To set the lean of a scraper plane's blade, a rod with a 5/16-18 thread ties the swinging blade carrier to a fixed post. At the carrier it hinges on a 4 mm coiled pin in a slot 4.3 mm wide, whose lug reaches 4.5 mm back from the pin's axis. The post's centre lies 19 mm from that axis with the blade upright and 35.7 mm at full lean; the rod passes through a 9 mm hole there, tilting up to 4.2 degrees, between two nuts whose outer ends are 13 mm from the centre. The blade loads it with about 50 N, and it must not spin when a nut is turned. Behind the post there is free room for 50 mm. Yearly need: 2,000.

Since 50 N is little, the thread sets the diameter, 7.94 mm. I turn the rod from free-cutting steel and mill two flats for the eye.

The eye is 4 mm thick, with 0.3 mm of play in the slot, so the slot keeps the rod from spinning. Its flats run 5.5 mm from the pin's axis, 1 mm past the lug, and the full round shank stays clear of it. The end is a hemisphere about the pin, which lets it swing in the slot. The 4.05 mm bore leaves about 14 mm² of steel beside the pin, under 4 MPa.

At full lean the rear nut ends 35.7 + 13 = 48.7 mm from the hinge. A length of 51 mm keeps that nut fully on the thread with 2.3 mm to spare. The free end has a 1.2 mm chamfer to start the nuts.

The model, in FreeCAD:

```python
"""Adjusting rod. The eye is at the origin, and the rod runs down from it."""

import FreeCAD as App
import Part
from FreeCAD import Vector

ADJUST_D = 7.94
EYE_D = 4.05
EYE_THICK = 4
TIP_CHAMFER = 1.2
ROD_LENGTH = 51
EYE_LENGTH = 5.5

r = ADJUST_D / 2
tip = Part.makeCone(r - TIP_CHAMFER, r, TIP_CHAMFER, Vector(0, 0, -ROD_LENGTH))
shank = Part.makeCylinder(
    r, ROD_LENGTH - TIP_CHAMFER, Vector(0, 0, -ROD_LENGTH + TIP_CHAMFER)
)
dome = Part.makeSphere(r, Vector(0, 0, 0), Vector(0, 0, 1), 0, 90, 360)
rod = shank.multiFuse([tip, dome])

flats = [
    Part.makeBox(3 * r, 2 * r, 2 * EYE_LENGTH, Vector(-1.5 * r, y, -EYE_LENGTH))
    for y in (EYE_THICK / 2, -EYE_THICK / 2 - 2 * r)
]
eye = Part.makeCylinder(EYE_D / 2, 2 * r, Vector(0, -r, 0), Vector(0, 1, 0))

result = rod.cut(flats[0]).cut(flats[1]).cut(eye)
Part.show(result)
```
